- The pivot pin between two flat bars of a folding measuring tool. An M3 button head screw passes through it into an M3 dome nut, and both are tightened on its ends to 0.6 Nm, about 1.1 kN.
- Heights from the face that sits on the nut: wave washer 0 to 0.4 mm; lower bar to 1.2; nylon washer to 1.45; upper bar to 2.25.
- The wave washer gives 17 N at 0.4 mm and changes by 85 N per mm. That force sets the tool's drag, so it should stay within 2 N of this for any error in the pin.
- Both bars are stainless, with holes of 4.500 to 4.512 mm, opened to 4.7 mm at their upper faces. Play must be under 0.03 mm, but never nil.
- The upper bar turns and must be held down; the screw head is 5.7 mm across.
- The screw is 5 mm long and needs at least 2 mm in the nut. The nut's thread may be countersunk to 3.45 mm.
- Alcohol wipes. Four per tool, 12,000 a year.

Nickel silver resists the wipes and doesn't gall on stainless bars. The part is turned from 6 mm bar, with journal, flange face and nut seat in one chucking, because the 2.25 mm between flange and seat sets the drag: an error of 0.02 mm changes it by 1.7 N.

The journal is 4.49 mm (g7), which gives 0.004 to 0.028 mm of play. A flange 5.7 mm across, as wide as the screw head, holds the upper bar down. It is 0.3 mm thick, so 5 − 2.55 = 2.45 mm of screw reaches into the nut. Its R 0.1 root clears the bar's 4.7 mm mouth, and a 0.1 mm chamfer at the other end leads the bars on.

A 3.2 mm bore clears the screw and leaves a wall of 0.645 mm. That is thin: a countersunk nut sits on only 5.1 mm², so 1.1 kN gives 216 MPa, about half the yield. Twice the stated torque can crush the seat.

The part in FreeCAD (millimetres):

```python
"""Bush."""

import FreeCAD as App
import Part
from FreeCAD import Vector

THICK = 0.8
M3, M25 = 3, 2.5
PIVOT = {M3: 4.5, M25: 4}
PLAY = 0.01  # off the bush (g7); close, since the tool's long bars multiply it at their tips
FRICTION_T = 0.25  # nylon, between the bars
WAVE_GAP = 0.4
LAYER = THICK + FRICTION_T
FLANGE_D, FLANGE_T = {M3: 5.7, M25: 5}, 0.3  # the ring under each head
BUSH_BORE = {M3: 3.2, M25: 2.7}  # ISO 273 fine
BUSH_SHANK = WAVE_GAP + LAYER + THICK  # held to 0.02
BUSH_EDGE = 0.1  # lead-in and root radius
thread = M3

shank_r = (PIVOT[thread] - PLAY) / 2
shank = Part.makeCylinder(shank_r, BUSH_SHANK)
flange = Part.makeCylinder(FLANGE_D[thread] / 2, FLANGE_T, Vector(0, 0, BUSH_SHANK))
bush = shank.fuse(flange)

shank_rims = [
    e
    for e in bush.Edges
    if isinstance(e.Curve, Part.Circle) and abs(e.Curve.Radius - shank_r) < 1e-6
]
root = max(shank_rims, key=lambda e: e.Curve.Center.z)
bush = bush.makeFillet(BUSH_EDGE, [root])

lead_in = min(bush.Edges, key=lambda e: e.CenterOfMass.z)
bush = bush.makeChamfer(BUSH_EDGE, [lead_in])

bore = Part.makeCylinder(BUSH_BORE[thread] / 2, BUSH_SHANK + FLANGE_T + 2, Vector(0, 0, -1))
bush = bush.cut(bore)

result = bush
Part.show(result)
```
